The rod carries an air cylinder's thrust from the piston to the customer's load. With the rod retracted, measured from the body's front face:

- The piston's seat for the rod is 48.6 mm inside. It has a 12 mm H7 hole through a 5.0 mm aluminium web, chamfered 0.6 mm at both ends.
- Behind the web, only 1.6 mm of depth is free.
- The tip may stand up to 15 mm outside, and must be within reach of a 17 mm spanner.

The load has an M10 screw. The rod slides in a 20 mm lined bush and through a rubber lip seal, which is pushed on over the tip at assembly. It sees 1,963 N of push, 30 N sideways at the tip, and 5.9 kN on its joint with the piston when a moving load is stopped. The joint must be airtight and permanent. The sliding surface has to resist wear and rust for millions of strokes. Output is 5,000 a year.

A nut won't fit in 1.6 mm, so the rod ends in an 11.97 mm spigot that is riveted over the web. The head is 15.5 mm across and 1.5 mm high. At 5.9 kN it shears at 5,900 / (π × 11.97 × 1.5) = 105 MPa, which C45 bears. Sealant round the spigot closes the joint to air.

The rod is turned, ground to 19.94 mm and hard chromed. A layer of 15 micrometres brings it to 19.97 mm, the middle of 20 f7.

I let the tip stand 8 mm out, so it is 56.6 mm from tip to shoulder. The M10 thread is 15 mm deep. Flats milled to 16.85 mm still fit a 17 mm spanner after chroming. They are 3 mm long and run out at 45 degrees; with the tip's taper to 18 mm, this lets the seal slide on without catching an edge.

The model, in build123d:

```python
"""Piston rod. The tip lies on z = 0. Before riveting, the head's metal is a plain length of spigot."""

import math
from build123d import *

STROKE = 35
EDGE = 0.3  # edge break
ROOT_R = 0.4  # inside corners of turned shoulders
LENGTH = 65.5
CLIP_LIP = 3
CLIP_T = 2
FLANGE_T = 4.3  # the flange of each cover, front and rear, behind its circlip
RECESS_DEPTH = 1.6
NEST_DEPTH = 3.3
SPIGOT_CHAMFER = 0.6  # at both ends: one clears the spigot's root, the rivet swells into the other
BUMPER_PROUD = 1
ROD_SIZE = 20
ROD_D = 19.94  # as ground; 15 microns of chrome bring it to 19.97, the middle of 20 f7
ROD_OUT = 8  # retracted
TIP_D = 18
TIP_TAPER = 2
FLATS_AF = 16.85  # as milled; with the chrome they stay within 17 h13 of ISO 272, for a 17 mm spanner
FLATS_LENGTH = 3  # they run out at 45 degrees, so that the seal slides over
ROD_THREAD = 10  # M10 x 1.5
ROD_PITCH = 1.5
ROD_MOUTH = 11.5
ROD_THREAD_DEPTH = 15
ROD_DRILL_DEPTH = 19.5
DRILL_POINT = 140
SPIGOT_D = 11.97  # goes in with sealant and swells in riveting
RIVET_D = 15.5  # the spigot's end as riveted
RIVET_HEIGHT = 1.5  # stays below the piston's face
RIVET_R = 1
CLIP_DEPTH = CLIP_LIP + CLIP_T
COVER_DEPTH = CLIP_DEPTH + FLANGE_T  # body's face to a cover's inner face; air holds the cover against its circlip
PISTON_DEPTH = COVER_DEPTH + BUMPER_PROUD + STROKE  # body's face to the retracted piston
PISTON_T = LENGTH - COVER_DEPTH - BUMPER_PROUD - PISTON_DEPTH
WEB_T = PISTON_T - NEST_DEPTH - RECESS_DEPTH
ROD_LENGTH = ROD_OUT + PISTON_DEPTH + NEST_DEPTH  # tip to shoulder
ROD_DRILL = ROD_THREAD - ROD_PITCH
DOWN = (Align.CENTER, Align.CENTER, Align.MAX)


def rim(part, d, z):
    """The circular edge of diameter d at height z."""
    circles = part.edges().filter_by(GeomType.CIRCLE)
    return circles.filter_by(lambda e: abs(2 * e.radius - d) < 0.01 and abs(e.arc_center.Z - z) < 0.01)


riveted = True

point = ROD_DRILL / 2 / math.tan(math.radians(DRILL_POINT / 2))
head_z = -ROD_LENGTH - WEB_T
with BuildPart() as head:
    with Locations((0, 0, head_z)):
        Cylinder(RIVET_D / 2, RIVET_HEIGHT, align=DOWN)
    fillet(head.edges().sort_by(Axis.Z)[0], RIVET_R)
    with BuildSketch(Plane.XZ), Locations((SPIGOT_D / 2, head_z)):
        Polygon((0, 0), (SPIGOT_CHAMFER, 0), (0, SPIGOT_CHAMFER), align=None)  # fills the hole's chamfer
    revolve(axis=Axis.Z)
tail = 0 if riveted else head.part.volume / (math.pi / 4 * SPIGOT_D**2)
with BuildPart() as rod:
    with BuildSketch(Plane.XZ):
        Polygon((0, 0), (0, -ROD_LENGTH), (ROD_D / 2, -ROD_LENGTH), (ROD_D / 2, -TIP_TAPER), (TIP_D / 2, 0), align=None)
    revolve(axis=Axis.Z)
    chamfer(rim(rod, ROD_D, -ROD_LENGTH), EDGE)
    Cylinder(SPIGOT_D / 2, ROD_LENGTH + WEB_T + tail, align=DOWN)
    fillet(rim(rod, SPIGOT_D, -ROD_LENGTH), ROOT_R)
    if riveted:
        add(head.part)
    else:
        chamfer(rod.edges().sort_by(Axis.Z)[0], EDGE)
    with BuildSketch(Plane.YZ):
        Polygon((FLATS_AF / 2, 0), (FLATS_AF / 2, -FLATS_LENGTH), (ROD_SIZE / 2, -FLATS_LENGTH - (ROD_SIZE - FLATS_AF) / 2), (ROD_SIZE / 2, 0), align=None)
        mirror(about=Plane.YZ)
    extrude(amount=ROD_SIZE / 2, both=True, mode=Mode.SUBTRACT)
    CounterSinkHole(ROD_THREAD / 2, ROD_MOUTH / 2, ROD_THREAD_DEPTH, counter_sink_angle=90)
    Hole(ROD_DRILL / 2, ROD_DRILL_DEPTH)
    with Locations((0, 0, -ROD_DRILL_DEPTH)):
        Cone(0, ROD_DRILL / 2, point, align=DOWN, mode=Mode.SUBTRACT)

result = rod.part
```
